- Wipes hard floors under the tail of a robot vacuum, and is washed after use.
- Datum: the robot's centre on the floor, measured backward and to each side.
- It hangs under a flat plate, 4 mm above the floor. The plate is a 140 mm radius disc cut off 50 mm behind the centre and 112 mm to each side, with 8 mm corners.
- Three pads of 30 x 16 mm hold it, 70 mm to each side at 75 mm back, and in the middle at 85 mm back. The owner pulls it off by hand.
- Six nozzles, 1 mm proud of the plate, drip water 105 mm back, out to 60 mm each side.
- About 2 N presses the plate down.
- A keel ends 42 mm back at this height.
- Fitted to 150,000 robots a year.

Water arrives at six points and has to spread over the whole width, so the material must wick as well as wipe. A microfibre pile fabric does both and stands washing. I cut it flat from sheet on a steel-rule die, one stroke a cloth.

The outline follows the plate but stands 1 mm past it all round: 141 mm in radius, 113 mm to each side, with 9 mm corners. A cloth put on slightly off centre therefore still covers the hard edge. The front edge lies 49 mm back, clear of the keel.

Its free thickness is 4.2 mm against the 4 mm under the plate, so the pile is always lightly pressed, and the soft pile gives way where nozzles and pads stand 1 mm proud. There are no holes or pockets. The loop sides of the pads are sewn on afterwards, and the cloth peels off with them for washing; the hook sides stay glued to the plate.

The part in build123d (millimetres):

```python
"""Mop cloth. At its free thickness: the plate presses its pile onto the floor."""

from build123d import *

ADD = Mode.ADD
KEEP = Mode.INTERSECT
MOP_R = 140
MOP_X = 112
MOP_Y = -50
CLOTH_T = 4.2


def rect(x0, x1, y0, y1, r=0):
    with BuildSketch() as s:
        with Locations(((x0 + x1) / 2, (y0 + y1) / 2)):
            RectangleRounded(abs(x1 - x0), abs(y1 - y0), r) if r else Rectangle(abs(x1 - x0), abs(y1 - y0))
    return s.sketch


def slab(sketch, z0, z1, mode=ADD, on=Plane.XY):
    """A straight extrusion between two levels of a plane."""
    return extrude(on.offset(z0) * sketch, amount=abs(z1 - z0), dir=on.z_dir * (1 if z1 > z0 else -1), mode=mode)


def mop_outline(by=0):
    with BuildSketch() as s:
        Circle(MOP_R + by)
        add(rect(-MOP_X - by, MOP_X + by, -200, MOP_Y + by), mode=KEEP)
        fillet(s.vertices(), 8 + by)
    return s.sketch


with BuildPart() as p:
    slab(mop_outline(1), 0, CLOTH_T)

result = p.part
```
